Last gear of a toy car's drive. It is fixed on the wheel axle and must pass on everything the motor can give. Positions in mm along the axle from its shoulder, against which the gear seats.
- Axle: 2 mm steel with a knurl standing to 2.2.
- Mating pinion: 9 teeth, module 0.5, 20°, profile shift 0.45, tip radius 2.89, on a pin 11.25 from the axle, from −0.8 to 4.0. Ratio 4:1.
- The case's thrust face lies at 4.2; leave 0.1 of play there, on a narrow face close to the axle.
- The case wall comes within 9.8 of the axle.
- Torque: 50 mN·m with the wheels held. Speed: 150 rpm.
- Greased once; indoor use.
- Yearly number: 20,000.

At 4:1 the gear has 36 teeth. The pinion's outward shift would push the centres apart, so I shift this gear inward by 0.3 of the module to suit 11.25 mm. The tip radius is 9.34 mm, 0.46 mm inside the case wall.

Holding the wheels puts 50/9 = 5.6 N on the teeth. Over a 3.6 mm face that is roughly 10 MPa, low for acetal, which also moulds accurately and runs quietly.

A solid disc this thick would sink and distort in the mould. I core it from one side with a ring groove that leaves a 1.5 mm web, a rim about 1.25 mm thick under the teeth and a stout hub.

The hub, 4.4 mm across at its end, stands 0.5 mm past the teeth to 4.1 mm, so only it rubs on the case. The 1.95 mm bore presses on the knurl over most of its length, with a 0.2 mm lead-in at each end.

The model, in CadQuery:

```python
"""Output gear. z runs along the axle, and the shoulder's face, the brief's zero, lies at z = 8; THRUST_FACE is the end of the gear's own hub."""

import math
import cadquery as cq

ROOT_R = 0.4
GEAR_GRIP = 1.95
MODULE = 0.5
PRESSURE_ANGLE = 20
DEDENDUM = 1.4
BACKLASH = 0.06
ROOT_FILLET = 0.15
OUTPUT_WHEEL = dict(teeth=36, shift=-0.3, tip=9.34)
GEAR_HUB_D = 4.4
GEAR_WEB = 1.5
END_PLAY = 0.1
IDLER_END = 12
OUTPUT_FROM, OUTPUT_TO, THRUST_FACE = 8, 11.6, IDLER_END + END_PLAY


def polar(radius, angle):
    return radius * math.cos(angle), radius * math.sin(angle)


def turned(profile):
    """The closed (r, z) profile revolved about z."""
    return cq.Workplane("XZ").polyline(profile).close().revolve(360, (0, 0, 0), (0, 1, 0))


def bore(d, z0, z1, lead=0.3):
    """A through bore with a lead-in at both mouths."""
    return turned([(0, z0), (d / 2 + lead, z0), (d / 2, z0 + lead), (d / 2, z1 - lead), (d / 2 + lead, z1), (0, z1)])


def web_groove(inner, outer, floor, face):
    """A ring groove that cores a thick face out, down to its floor."""
    groove = turned([(inner, face), (inner + 0.2, floor), (outer - 0.2, floor), (outer, face)])
    return groove.faces("<Z").edges().fillet(ROOT_R)


def half_tooth(radius, teeth, shift):
    """Half the angle that an involute tooth spans at this radius."""
    alpha, pitch_r = math.radians(PRESSURE_ANGLE), MODULE * teeth / 2
    thick = MODULE * (math.pi / 2 + 2 * shift * math.tan(alpha)) - BACKLASH
    there = math.acos(min(pitch_r * math.cos(alpha) / radius, 1))
    return thick / (2 * pitch_r) + math.tan(alpha) - alpha - math.tan(there) + there


def spur(z0, teeth, shift, tip):
    """The outline at z0 of an involute gear with one tooth on +x."""
    root = MODULE * (teeth / 2 - DEDENDUM + shift)
    start = MODULE * teeth / 2 * math.cos(math.radians(PRESSURE_ANGLE))
    radii = [start + (tip - start) * (k / 4) ** 1.5 for k in range(5)]
    flank = [(r, half_tooth(r, teeth, shift)) for r in radii]
    foot, toe, step = flank[0][1], ROOT_FILLET / root, 2 * math.pi / teeth

    gear = cq.Workplane("XY", origin=(0, 0, z0)).moveTo(*polar(root, -foot - toe))
    for k in range(teeth):
        middle = k * step
        rising = [polar(r, middle - a) for r, a in flank]
        falling = [polar(r, middle + a) for r, a in reversed(flank)]
        gear = (
            gear
            .threePointArc(
                polar(root + ROOT_FILLET * 0.3, middle - foot - toe * 0.3),
                polar(root + ROOT_FILLET, middle - foot),
            )
            .lineTo(*rising[0])
            .spline(rising[1:], includeCurrent=True)
            .threePointArc(polar(tip, middle), falling[0])
            .spline(falling[1:], includeCurrent=True)
            .lineTo(*polar(root + ROOT_FILLET, middle + foot))
            .threePointArc(
                polar(root + ROOT_FILLET * 0.3, middle + foot + toe * 0.3),
                polar(root, middle + foot + toe),
            )
            .threePointArc(
                polar(root, middle + step / 2),
                polar(root, middle + step - foot - toe),
            )
        )
    return gear.close()


hub = cq.Workplane("XY", origin=(0, 0, OUTPUT_FROM)).circle(GEAR_HUB_D / 2).extrude(THRUST_FACE - OUTPUT_FROM)

result = (
    spur(OUTPUT_FROM, **OUTPUT_WHEEL)
    .extrude(OUTPUT_TO - OUTPUT_FROM)
    .cut(web_groove(2.6, 6.9, OUTPUT_FROM + GEAR_WEB, OUTPUT_TO))
    .union(hub)
    .cut(bore(GEAR_GRIP, OUTPUT_FROM, THRUST_FACE, 0.2))
)
```
